When the drone flies without taking pictures, something has to close the camera's hole in the belly and keep gravel off the lens. The hole is round, 66 mm across, in a soft foam body. Measured up from the belly surface at the hole's centre, its wall is 10.9 mm high, with a shallow V groove 67.4 mm across at 6.9 mm. The camera may be aboard: its lens ends 10.9 mm up. The belly is nearly flat here and the closure should lie flush with it. Crews fit and remove it by hand from below, without tools, often with gloves on. It carries only air load at 18 m/s and must not fall out. 600 a year.

A plug of the same bead foam as the body gives a soft snap fit and weighs almost nothing. It is moulded, with its lower face following the belly.

The body is 65.9 mm across, 0.05 mm clear all round. A bead 67.3 mm across drops into the groove; on the way it squeezes past the hole by 0.65 mm on the radius, which foam allows again and again. The top ends 9.9 mm above the belly, 1 mm short of the lens.

A flush plug gives fingers nothing to hold, so I sink two pockets into the lower face, each 13 × 24 mm, with a 5 mm bar between them to pinch. They are about 6.4 mm deep and leave 3.5 mm of foam above.

CAD program (CadQuery, mm):

```python
"""Lens plug. Closes the lens hole flush; for a survey flight it is pinched by its bar and pulled out.

x runs aft and z up. The hole's axis is at x = 132, y = 0, and the belly's surface there is at z = -130.9.
"""

import math
import cadquery as cq

LIFT = 140  # the ground is so far below z = 0; the pockets are cut from there up
GLUE = 0.05  # clearance all round between plug and hole; nothing is glued here
FUSELAGE = [(-255, 5, -26, -35, 2.2, 2.2), (-253, 22, -12, -49, 2.3, 2.3), (-246, 41, 2, -64, 2.4, 2.4), (-229, 60, 16, -81, 2.6, 2.6),
            (-198, 75, 28, -97, 2.7, 2.8), (-165, 85, 35, -108, 2.8, 2.9), (-105, 94, 40, -119, 2.9, 3.1), (0, 99, 41, -128, 3.2, 3.2),
            (150, 99, 37, -131, 3.3, 3.3), (290, 97, 31, -129, 3, 3.2), (360, 92, 27, -125, 2.8, 3.1), (425, 82, 22, -118, 2.7, 2.9),
            (490, 69, 17, -110, 2.6, 2.7), (560, 56, 12, -100, 2.6, 2.5), (630, 44, 6, -89, 2.6, 2.4), (710, 35, -1, -76, 2.6, 2.4),
            (790, 26, -10, -61, 2.5, 2.3), (818, 20, -15, -54, 2.3, 2.2), (830, 12, -22, -46, 2.1, 2.1), (835, 3, -31, -37, 2, 2)]
CAMERA_X = 132
LENS_HOLE = 66
PLUG_TOP = -121
BEAD_Z = -124
PLUG_GRIP = (13, 24, 5, -124.5)  # two finger pockets in the lens plug: length, width, the bar between them, their floor


def between(rows, x):
    """The row at x, on curves that pass through the given rows and never overshoot them."""
    rates = [[(v - u) / (b[0] - a[0]) for u, v in zip(a, b)] for a, b in zip(rows, rows[1:])]
    slopes = [rates[0], *([2 * p * q / (p + q) if p * q > 0 else 0 for p, q in zip(a, b)] for a, b in zip(rates, rates[1:])), rates[-1]]
    k = min(max(sum(r[0] <= x for r in rows) - 1, 0), len(rows) - 2)
    h = rows[k + 1][0] - rows[k][0]
    t = (x - rows[k][0]) / h
    return [(1 + 2 * t) * (1 - t) ** 2 * a + t * (1 - t) ** 2 * h * p + t * t * (3 - 2 * t) * b + t * t * (t - 1) * h * q
            for a, b, p, q in zip(rows[k], rows[k + 1], slopes[k], slopes[k + 1])]


def even(rows, count):
    """Rows at even steps along the outline: a loft through uneven sections bulges."""
    run = [0]
    for a, b in zip(rows, rows[1:]):
        run.append(run[-1] + math.hypot(b[0] - a[0], max(abs(v - u) for u, v in zip(a[1:4], b[1:4]))))
    ruled = [(s, *r) for s, r in zip(run, rows)]
    return [between(ruled, run[-1] * k / (count - 1))[1:] for k in range(count)]


def hull(rows, count):
    """A smooth body along x through rows like the fuselage's."""
    wires = []
    for x, half, top, bottom, above, below in even(rows, count):
        points = []
        for k in range(24):
            c, s = -math.cos(k * math.pi / 12), math.sin(k * math.pi / 12)
            n = above if s > 0 else below
            r = (abs(c) ** n + abs(s) ** n) ** (-1 / n)
            points.append(cq.Vector(x, half * r * c, (top + bottom) / 2 + (top - bottom) / 2 * r * s))
        wires.append(cq.Wire.assembleEdges([cq.Edge.makeSpline(points, periodic=True, parameters=list(range(25)))]))
    return cq.Solid.makeLoft(wires)


def lens_hole(top, play):
    """The round opening under the camera, with a bead that keeps its plug in."""
    r = LENS_HOLE / 2 - play
    return (
        cq.Workplane("YZ", origin=(CAMERA_X, 0, 0))
        .polyline([(0, top), (r, top), (r, BEAD_Z + 1.5), (r + 0.7, BEAD_Z), (r, BEAD_Z - 1.5), (r, -160), (0, -160)])
        .close()
        .revolve(360, (0, 0, 0), (0, 1, 0))
    )


long, wide, bar, floor = PLUG_GRIP
pockets = (
    cq.Workplane("XY", origin=(CAMERA_X, 0, -LIFT))
    .pushPoints([(side * (bar + long) / 2, 0) for side in (-1, 1)])
    .rect(long, wide)
    .extrude(floor + LIFT)
    .edges("|Z")
    .fillet(5)
)
plug = lens_hole(PLUG_TOP, GLUE).intersect(cq.Workplane(obj=hull(FUSELAGE, 56))).cut(pockets)

result = plug
```
